In a pump's pulse damper, a moulded polypropylene body seals on the rim of a silicone diaphragm. Three screws alone would press the body's flange only near their heads. This part goes under the heads and has to spread their force evenly round the rim.

From the damper's axis: the flange is 47 mm across and 3 mm thick. A round boss, 28 mm across at its foot, rises from it and carries the hose fittings. The diaphragm's rim lies under the flange between 24 and 31 mm diameter and is squeezed from 1.5 to 1.2 mm. The M3 screws stand on a 39 mm circle, 120 degrees apart, with heads of 5.5 mm.

Liquid at up to 50 kPa pushes the body off with 0.05 x π x 12² = 23 N, on top of the rim's own push. The room is at 15 to 35 °C. Plan for 1,200 a year, two in each instrument.

The screws stand 34 mm apart, and between them the soft flange would lift and the seal lose its squeeze. A ring of aluminium 5052-H32, 2.28 mm thick, prevents that. For the same width it is (70 x 2.28³) / (1.5 x 3³) = 20 times as stiff as the 3 mm polypropylene. It also keeps the heads from sinking into the plastic over the years.

The outside is 47 mm, like the flange. The bore is 28.6 mm, which clears the boss by 0.3 mm all round and brings the inner edge over the outer part of the diaphragm's rim, where the push is needed. The band between is 9.2 mm wide, so the 5.5 mm heads lie fully on it.

Three 3.4 mm holes let the screws through. The ring is flat: it is laser-cut from sheet and tumbled to take off the burr, with no tool to pay for.

The model, in build123d:

```python
"""Damper ring. Presses the body's flange over the diaphragm's rim."""

from build123d import *

CUT = Mode.SUBTRACT
THIN = 2.28
DAMPER_D = 47
CHAMBER_D = 24
DAMPER_HOLES = PolarLocations(19.5, 3, 90).locations


def rod(d, z0, z1, mode=Mode.ADD):
    with Locations((0, 0, (z0 + z1) / 2)):
        Cylinder(d / 2, abs(z1 - z0), mode=mode)


def bores(d, places, deep=12):
    with Locations(*places):
        rod(d, -deep, deep, CUT)


def make_ring(d, bore, z0, z1):
    """A flat ring from z0 to z1; without a bore, a disc."""
    with BuildPart() as p:
        rod(d, z0, z1)
        if bore:
            rod(bore, z0, z1, CUT)
    return p.part


with BuildPart() as p:
    add(make_ring(DAMPER_D, CHAMBER_D + 4.6, 0, THIN))
    bores(3.4, DAMPER_HOLES)

result = p.part
```
